- Forearm half of a powered hand orthosis, worn on the thumb side. It carries the wrist hinge and a swinging drive.
- Datum: wrist axis on the arm-side face; X to the fingers, Y to the back of the hand.
- Wrist: turns on a 7.96 mm journal at the datum, clamped between 18 mm washers; friction up to 5 N m. A stop pin with a 2.96 mm shank sits at (-11.4, -3.8).
- Drive pivot: a bush of 10 mm outside diameter at (-78.3, 6.8), with 18 mm washers on both faces. The drive's flat back sweeps 0.9 mm off the outer face.
- The drive pulls the pivot toward the fingers with 48 N, 17.4 mm outside the datum face.
- Forearm: 65 mm thick at X -140 and 50 mm at X -40, plus 3 mm of foam on each side. A 25 mm strap is anchored above and below at X -140.5, each end by a 3 mm rivet with a 5.2 mm countersunk head, 8 mm beyond the bend.
- Sweat and rain; every gram is felt.
- 100 a year.

The drive needs a flat outer face and the arm needs a hollow, so I take one flat spine with four wings folded toward the arm. At 100 a year this is laser-cut sheet formed over mandrels, with no press tool.

Outside the wrist's washers, the narrowest place between wrist and drive is the neck beside the stop pin's hole, with 13.6 mm of metal. In 2 mm sheet the pull bends it with 48 N × 16.4 mm = 0.79 N m, or about 89 MPa with its edges rounded, before notch effects. The wrist's 5 N m bends the same neck in the plane of the sheet and adds about 60 MPa. 7075-T6 yields at three times the sum of 149 MPa or more, which leaves ample reserve there. It cracks in tight bends, so the wings' inside radii are 12 to 22 mm, six times the thickness or more.

A lobe of 10 mm radius leaves 5 mm of metal round the drive's bush. Both strap holes are 3.1 mm and countersunk from the arm's side, so nothing stands up under the foam. The stop pin's hole is countersunk from outside, so that its riveted tail ends flush.

The laser leaves square edges, and those of the wings lie close to the skin. So I round the whole outline on both faces to a radius of about 0.5 mm, while the blank is still flat. Bare 7075-T6 also pits in sweat, most of all round the bronze bush and the stainless pin, so the cuff is anodised, about 0.01 mm thick, after forming and before these go in. The layer closes each hole by about 0.01 mm, which leaves the wrist's journal 0.03 mm of play. The model's sizes are those before anodising.

The part in CadQuery (millimetres):

```python
"""Cuff, in its sizes before anodising."""

import math
import cadquery as cq

DRIVE_AT, DRIVE_ANGLE = (-42.6, 1.3), -13.5
TRUNNION = (-36, -3)  # the drive's pivot, in the drive's own frame
CUFF_T = 2
EDGE_R, BEND_EDGE_R = 0.55, 0.5  # round the sheet's outline; a little less in the bends, so that they join the flats cleanly
CUFF_CORNERS = [(9.5, -9.5, 9), (9.5, 13, 9), (-18, 4, 8), (-25.5, 10, 8), (-27.5, 30, 4), (-58, 27, 4), (-58, 1, 1.5), (-78, 1, 0), (-82, 11, 0),
                (-112, 2, 10), (-124, 1, 4), (-124, 37, 6), (-161, 37, 6), (-161, 24, 15), (-146, -3, 35), (-146.5, -27, 40), (-161, -57, 15), (-159, -70, 7),
                (-122.5, -70, 8), (-118, -27, 8), (-100, -15.5, 15), (-53.5, -15.5, 4), (-53.5, -55, 7), (-24, -55, 7), (-24, -11, 12)]
LOBE_R, LOBE_BLEND = 10, 4  # round the drive's pivot
REAR_TOP = ((-164, 3), (-116, 3), -80, 12)
REAR_LOW = ((-112, -28), (-164, -28), -62, 22)
FRONT_TOP = ((-61, 3), (-18, 7.5), -72, 12)
FRONT_LOW = ((-20, -18), (-57, -18), -70, 19)
ARM_STRAP_X = -140.5
ARM_STRAP_RIVET = 8
ARM_RIVET_HOLE = 3.1
ARM_RIVET_SINK = 5.2
NUT_D = 8
TRUNNION_BUSH_D = 10
STOP_R = 12
STOP_ANGLE = 198.5
STOP_HOLE = 3
STOP_SINK = 4.4
DRIVE_ON_SIDE = cq.Location(cq.Vector(*DRIVE_AT), cq.Vector(0, 0, 1), DRIVE_ANGLE)


def polar(radius, angle):
    return radius * math.cos(math.radians(angle)), radius * math.sin(math.radians(angle))


TRUNNION_AT = (DRIVE_ON_SIDE * cq.Location(cq.Vector(*TRUNNION))).toTuple()[0][:2]
STOP_AT = polar(STOP_R, STOP_ANGLE)


def rounded(corners):
    """The outline through corners (x, y, radius)."""
    turns = []
    for before, (x, y, radius), after in zip(corners[-1:] + corners[:-1], corners, corners[1:] + corners[:1]):
        corner = cq.Vector(x, y)
        back, on = (cq.Vector(*before[:2]) - corner).normalized(), (cq.Vector(*after[:2]) - corner).normalized()
        half = back.getAngle(on) / 2
        leg, crest = radius / math.tan(half), radius / math.sin(half) - radius
        turns.append((corner + back * leg, corner + (back + on).normalized() * crest, corner + on * leg) if radius else (corner, None, corner))
    edges = []
    for (start, crest, end), (following, _, _) in zip(turns, turns[1:] + turns[:1]):
        if crest is not None:
            edges.append(cq.Edge.makeThreePointArc(start, crest, end))
        edges.append(cq.Edge.makeLine(end, following))
    return cq.Wire.assembleEdges(edges)


class Bend:
    """Begins on the line from start to end, and folds down what lies left of it."""

    def __init__(self, start, end, angle, radius):
        self.start, self.end = cq.Vector(*start), cq.Vector(*end)
        self.angle = angle
        self.allowance = math.radians(abs(angle)) * (radius + 0.5 * CUFF_T)
        self.direction = (self.end - self.start).normalized()
        self.left = cq.Vector(0, 0, 1).cross(self.direction)
        self.centre = self.start - cq.Vector(0, 0, radius)

    def line(self, share):
        """The line across the blank at that share of the allowance."""
        return [p + self.left * (self.allowance * share) for p in (self.start, self.end)]

    def carry(self, share=1):
        """Where the blank beyond that line goes."""
        turn = cq.Location(self.centre, self.direction, self.angle * share)
        return turn * cq.Location(self.centre * -1 - self.left * (self.allowance * share))


def bent_zone(blank, bend, steps=12):
    """The bent part itself, lofted, as its edges wander."""
    sections = []
    for share in (k / steps for k in range(steps + 1)):
        start, end = bend.line(share)
        across = max(blank.intersect(cq.Edge.makeLine(start, end)).Edges(), key=lambda edge: edge.Length())
        a, b = sorted((across.startPoint(), across.endPoint()), key=lambda p: (p - start).Length)
        length = (b - a).Length
        section = rounded([(x, y, BEND_EDGE_R) for x, y in ((0, 0), (length, 0), (length, CUFF_T), (0, CUFF_T))])
        upright = cq.Plane(origin=a, xDir=b - a, normal=(b - a).cross(cq.Vector(0, 0, 1)))
        sections.append(section.moved(bend.carry(share) * cq.Location(upright)))
    return cq.Solid.makeLoft(sections)


CUFF_BENDS = [Bend(*wing) for wing in (REAR_TOP, REAR_LOW, FRONT_TOP, FRONT_LOW)]
ARM_RIVETS = [(ARM_STRAP_X, bend.line(1)[0].y + bend.left.y * ARM_STRAP_RIVET) for bend in CUFF_BENDS[:2]]


def at_lobe_foot(edge):
    """Whether an upright edge is one where the lobe meets the outline."""
    corner = edge.Center()
    return abs(math.dist((corner.x, corner.y), TRUNNION_AT) - LOBE_R) < 1e-4 and corner.x < TRUNNION_AT[0] + LOBE_R - 1


# The flat sheet
plate = (
    cq.Workplane(obj=cq.Solid.extrudeLinear(rounded(CUFF_CORNERS), [], cq.Vector(0, 0, CUFF_T)))
    .union(cq.Workplane("XY").moveTo(*TRUNNION_AT).circle(LOBE_R).extrude(CUFF_T))
    .edges("|Z").filter(at_lobe_foot).fillet(LOBE_BLEND)
)
blank = plate.faces("<Z").val()

# Its outline rounded on both faces, and its holes; the arm's rivets are sunk from below
sheet = (
    plate.faces("<Z or >Z").edges().fillet(EDGE_R)
    .faces(">Z").workplane(origin=(0, 0, 0))
    .pushPoints([(0, 0)]).hole(NUT_D)
    .pushPoints([TRUNNION_AT]).hole(TRUNNION_BUSH_D)
    .pushPoints([STOP_AT]).cskHole(STOP_HOLE, STOP_SINK, 90)
    .copyWorkplane(cq.Workplane(cq.Plane(origin=(0, 0, 0), xDir=(1, 0, 0), normal=(0, 0, -1))))
    .pushPoints([(x, -y) for x, y in ARM_RIVETS]).cskHole(ARM_RIVET_HOLE, ARM_RIVET_SINK, 90)
)

# The wings, folded down
wings = []
for bend in CUFF_BENDS:
    zone = (
        cq.Workplane("XY", origin=(0, 0, -CUFF_T))
        .polyline(bend.line(0) + bend.line(1)[::-1]).close()
        .extrude(3 * CUFF_T)
    )
    wings.append(bent_zone(blank, bend))
    for part in sheet.cut(zone).solids().vals():
        if part.distance(cq.Edge.makeLine(*bend.line(0))) > 1e-4:
            wings.append(part.moved(bend.carry()))
        else:
            sheet = cq.Workplane(obj=part)

result = cq.Workplane(obj=sheet.val().fuse(*wings).clean())
```
